A 17 mm pin joins the two crossing arms of each scissor on a lift platform, and one of these caps closes each end of it, held by the M6 thread in the pin's end; 240 caps a year serve both ends. At one end the pin stops 1 mm below the face of a fixed aluminium plate, which the cap must draw tight against the pin's collar; at the other it stands 0.3 mm proud of a turning 17 × 30 mm sealed bearing, whose inner ring is 21.2 mm across, and there the cap must keep the bearing on without rubbing on its seal or outer ring. End loads are light, the hall is dry, and 15 mm are free between the arm's face and the edge of the table.

One shape can serve both ends if it touches only close to the pin. The cap therefore has a collar 21 mm across and 1 mm high. On the bearing side it faces the inner ring alone, and because it seats on the proud pin end, the 0.3 mm of end play remains. On the plate side the pin ends 1 mm short, so the same collar bears on the plate and pulls it up.

Above the collar the cap widens to 32 mm. This rim covers the 30 mm bearing from dirt and knocks while standing at least 1 mm clear of it.

The loads are light, so I turn the cap from 6061 bar. At 8 mm high it takes a countersunk M6 head fully and stays well inside the table's edge. The outer rim has a 1 mm chamfer.

The part in build123d (millimetres):

```python
"""Centre cap."""

from build123d import *

CLEAR = {3: 3.4, 4: 4.5, 5: 5.5, 6: 6.6, 8: 9}
SINK = 2.24  # ISO 10642: head across, in thread diameters
BOSS_D, BOSS_H, BOSS_EDGE, COLLAR_D, COLLAR_H = 32, 8, 1, 21, 1
ON_FLOOR, HANGING = (Align.CENTER, Align.CENTER, Align.MIN), (Align.CENTER, Align.CENTER, Align.MAX)

with BuildPart() as cap:
    Cylinder(COLLAR_D / 2, BOSS_H, align=ON_FLOOR)
    with Locations((0, 0, BOSS_H)):
        Cylinder(BOSS_D / 2, BOSS_H - COLLAR_H, align=HANGING)
        chamfer(cap.edges().sort_by(Axis.Z)[-1], BOSS_EDGE)
        CounterSinkHole(CLEAR[6] / 2, SINK * 6 / 2, counter_sink_angle=90)

result = cap.part
```
